- Closes the outside of a robot's right pillar from the deck to a sloping seam with the cover above.
- Datum: robot centre on the floor; x right, y rearward.
- Deck: top at z 296.
- Upper cover: its edge is at z 519 at y 0 and falls 0.385 per millimetre rearward. At the seam its section spans y −60 to 130 and x 212 to 262.5.
- Inner strip: outer face at x 214, 2 thick. Screws 22 long enter from x 212 at (y, z) −42/385, −42/465, −42/516, 112/316 and 112/450.
- Rear wall: 3 thick, lying on the strip from y 100 back. This cover clamps it.
- Aluminium column inside: x 214–234, y −30 to 70.
- Room: inside x 290, for narrow aisles.
- Bumps from people and chairs, daily wiping; white; 2,000 a year.

The cover is a shallow crowned shell in ABS with 3 mm walls, moulded and painted. It is drawn sideways, away from the pillar, so its five bosses point along the pull and need no slides.

At the seam it takes over the upper cover's section. Toward the deck it draws in, to a crown at x 250 and a front edge at y −40, with a flat land at each edge that widens from 10 to 27 mm.

All screws come from the tray side, so none shows outside. The front bosses seat on the strip at x 214. The rear ones seat 3.1 mm farther out, on the rear wall, and pinch it against the strip. The rear edge is relieved to x 217.6, so the bosses do the pressing. The pilot holes start deep enough that each screw grips over its last 10 mm. The bosses stand clear of the column, before and behind it.

The model, in build123d:

```python
"""Right lower cover."""

import math
from functools import cache
from itertools import accumulate
from build123d import *

WALL = 3
DRAFT = 0.012  # rise over run, 0.7 degrees
SHUT_OFF = 0.06  # 3.4 degrees, for an edge where the halves of a mould shut on each other
GRIP = 10
PILLAR_X, STRIP_T = 212, 2
UPRIGHT_X = PILLAR_X + STRIP_T
LOWER_COVER = [(296.5, 0, -40, 130, 27, 250), (325, -0.04, -52, 130, 17, 255.5), (365, -0.11, -59, 130, 11, 258.5),
               (435, -0.24, -60, 130, 10, 261), (518.7, -0.385, -60, 130, 10, 262.5)]
UPPER_COVER = [(519.2, -0.385, -60, 130, 10, 262.5), (620, -0.25, -60, 113, 10, 262), (750, -0.08, -60, 105, 10, 260),
               (900, 0.08, -60, 105, 10, 257), (1020, 0.2, -60, 112, 10, 252.5), (1075, 0.25, -60, 124, 10, 248),
               (1104, 0.27, -60, 132, 9, 241), (1118, 0.27, -59, 136, 7, 231), (1124, 0.27, -56, 136, 4, 221)]
CROWN_Y = 25
COVER_SCREW_L, LONG_COVER_SCREW_L = 22, 32
LOWER_COVER_SCREWS = [(-42, 385), (-42, 465), (-42, 516)], [(112, 316), (112, 450)]  # y, z: front row, rear row
UPPER_COVER_SCREWS = [(-42, 567), (-42, 711), (-42, 828), (-42, 1000)], [(82, 510), (82, 646), (82, 828), (82, 1000)]
LONG_COVER_SCREWS = UPPER_COVER_SCREWS[1][:2]
ROOF_Z = 1053
ROOF_KNEE_Y, CEILING_ANGLE = 75, 25  # the underside rises behind the pillars
RIGHT = (1, 0, 0)


def level(z, slope=0):
    """Lays an outline (x, y) at a height; it may rise to the rear."""
    return lambda p: Vector(p.X, p.Y, z + slope * p.Y)


def side(x):
    """Stands an outline (y, z) along the robot."""
    return lambda p: Vector(x, p.X, p.Y)


def corners(points):
    """Each corner (u, v) or (u, v, radius) as its place, its radius and the ways to its two neighbours."""
    places = [Vector(p[0], p[1]) for p in points]
    for k, (p, here) in enumerate(zip(points, places)):
        yield here, p[2] if len(p) > 2 else 0, (places[k - 1] - here).normalized(), (places[(k + 1) % len(places)] - here).normalized()


def outline(points, on=level(0)):
    """A closed wire with rounded corners."""
    turns = []
    for here, r, back, ahead in corners(points):
        half = math.radians(back.get_angle(ahead)) / 2
        reach, bulge = r / math.tan(half), r / math.sin(half) - r
        turns.append([on(p) for p in ([here + back * reach, here + (back + ahead).normalized() * bulge, here + ahead * reach] if r else [here])])
    edges = []
    for turn, following in zip(turns, turns[1:] + turns[:1]):
        if len(turn) == 3:
            edges.append(Edge.make_three_point_arc(*turn))
        if (following[0] - turn[-1]).length > 1e-6:
            edges.append(Edge.make_line(turn[-1], following[0]))
    return Wire(edges)


def grown(points, by):
    """The outline moved outward; radii follow."""
    sense = math.copysign(1, sum(a[0] * b[1] - b[0] * a[1] for a, b in zip(points, points[1:] + points[:1])))
    out = []
    for here, r, back, ahead in corners(points):
        before, after = Vector(-back.Y, back.X) * sense, Vector(ahead.Y, -ahead.X) * sense
        p = here + (before + after) * (by / (1 + before.dot(after)))
        out.append((p.X, p.Y, max(r + by * math.copysign(1, ahead.cross(back).Z * sense), 0.5) if r else 0))
    return out


def ruled(*wires):
    return Solid.make_loft(list(wires), ruled=True)


def drafted(points, start, end, lay=level, slope=DRAFT):
    """The outline at start, narrowing toward end by its draft (widening, if the slope is negative)."""
    return ruled(outline(points, lay(start)), outline(grown(points, -slope * abs(end - start)), lay(end)))


def pin(at, way, d, length, slope=0):
    """A round that starts at a point and widens by its slope."""
    plane = Plane(at, z_dir=way)
    return Solid.make_cone(d / 2, d / 2 + slope * length, length, plane) if slope else Solid.make_cylinder(d / 2, length, plane)


def boss(at, way, length, screw, sunk=0):
    """A cored boss for a thread-forming screw, from its seat toward the wall; in a tall one the pilot hole is sunk."""
    pilot = pin(Vector(at) + Vector(way) * sunk, way, 0.8 * screw, length - sunk, -0.01)
    if sunk:
        return pin(at, way, screw + 4.7, length, DRAFT) - [pin(at, way, screw + 1.8, sunk, -0.01), pilot]
    return pin(at, way, 2 * screw - 0.3, length, DRAFT) - pilot


def even(rows, count):
    """Rows at even steps along the crown, on curves that never overshoot the given ones."""
    steps = [math.hypot(b[0] - a[0], 4 * (b[5] - a[5])) for a, b in zip(rows, rows[1:])]
    rates = [[(v - u) / h for u, v in zip(a, b)] for a, b, h in zip(rows, rows[1:], steps)]
    slopes = [rates[0], *([2 * p * q / (p + q) if p * q > 0 else 0 for p, q in zip(a, b)] for a, b in zip(rates, rates[1:])), rates[-1]]
    starts, out = [0, *accumulate(steps)], []
    for i in range(count):
        s = starts[-1] * i / (count - 1)
        k = max(k for k in range(len(steps)) if starts[k] <= s)
        t, h = (s - starts[k]) / steps[k], steps[k]
        out.append([(1 + 2 * t) * (1 - t) ** 2 * a + t * (1 - t) ** 2 * h * p + t * t * (3 - 2 * t) * b + t * t * (t - 1) * h * q
                    for a, b, p, q in zip(rows[k], rows[k + 1], slopes[k], slopes[k + 1])])
    return out


def cover_section(z, slope, front, rear, land, crown, inner, lean):
    """A flat land at each edge and a crowned face between them."""
    at = lambda x, y: Vector(x, y, z + slope * y + lean * (x - PILLAR_X))
    shoulder, edges = PILLAR_X + land, []
    for y, way in ((front, 1), (rear, -1)):
        start = y + way * 0.03 * land
        edges.append(Edge.make_line(at(inner, y - way * 0.03 * (PILLAR_X - inner)), at(shoulder, start)))
        edges.append(Edge.make_bezier(at(shoulder, start), at(shoulder + 0.62 * (crown - shoulder), start + 0.13 * (CROWN_Y - start)),
                                      at(crown, start + 0.42 * (CROWN_Y - start)), at(crown, CROWN_Y)))
    return Wire(edges + [Edge.make_line(edges[0] @ 0, edges[2] @ 0)])


@cache
def cover_body(upper, wall=0):
    """A pillar cover as a solid, or the room in it; the room runs out at the open ends."""
    rows = UPPER_COVER if upper else LOWER_COVER
    if wall:
        room = []
        for k, (z, slope, front, rear, land, crown) in enumerate(rows):
            a, b = rows[max(k - 1, 0)], rows[min(k + 1, len(rows) - 1)]
            way = Vector(b[0] - a[0], b[5] - a[5]).normalized()
            room.append([z + wall * way.Y, slope, front + wall, rear - wall, land - 0.45 * wall, crown - wall * way.X])
        room[0][0] -= 2
        room[-1][0] = rows[-1][0] + (-wall if upper else 2)
        rows = room
    rows = even(rows, 26 if upper else 9)
    leans = [DRAFT * (1 - 2 * k / (len(rows) - 1)) for k in range(len(rows))]
    return Solid.make_loft([cover_section(*row, PILLAR_X - wall, lean) for row, lean in zip(rows, leans)])


def ceiling_z(y):
    return ROOF_Z + max(y - ROOF_KNEE_Y, 0) * math.tan(math.radians(CEILING_ANGLE))


def panel_relief(upper):
    """Makes the rear edge stand off the strip; on this cover by 0.6 more than the rear wall's thickness, so that the bosses do the clamping."""
    top = [(160, ceiling_z(160)), (ROOF_KNEE_Y, ROOF_Z)] if upper else [(160, 560), (ROOF_KNEE_Y, 560)]
    return drafted([(ROOF_KNEE_Y, 280), (160, 280)] + top, UPRIGHT_X + WALL + (0 if upper else 0.6), PILLAR_X - 10, side, -SHUT_OFF)


def pillar_cover(upper):
    front_row, rear_row = UPPER_COVER_SCREWS if upper else LOWER_COVER_SCREWS
    seats = [(UPRIGHT_X, y, z) for y, z in front_row] + [(UPRIGHT_X + WALL + (0 if upper else 0.1), y, z) for y, z in rear_row]
    with BuildPart() as cover:
        add(cover_body(upper))
        add([cover_body(upper, WALL), panel_relief(upper)], mode=Mode.SUBTRACT)
        for x, y, z in seats:
            tip = PILLAR_X + (LONG_COVER_SCREW_L if (y, z) in LONG_COVER_SCREWS else COVER_SCREW_L)
            add(boss((x, y, z), RIGHT, 45, 3.5, tip - GRIP - x) & cover_body(upper, WALL / 2))
    return cover.part


@cache
def make_right_lower_cover():
    return pillar_cover(False)


result = make_right_lower_cover()
```
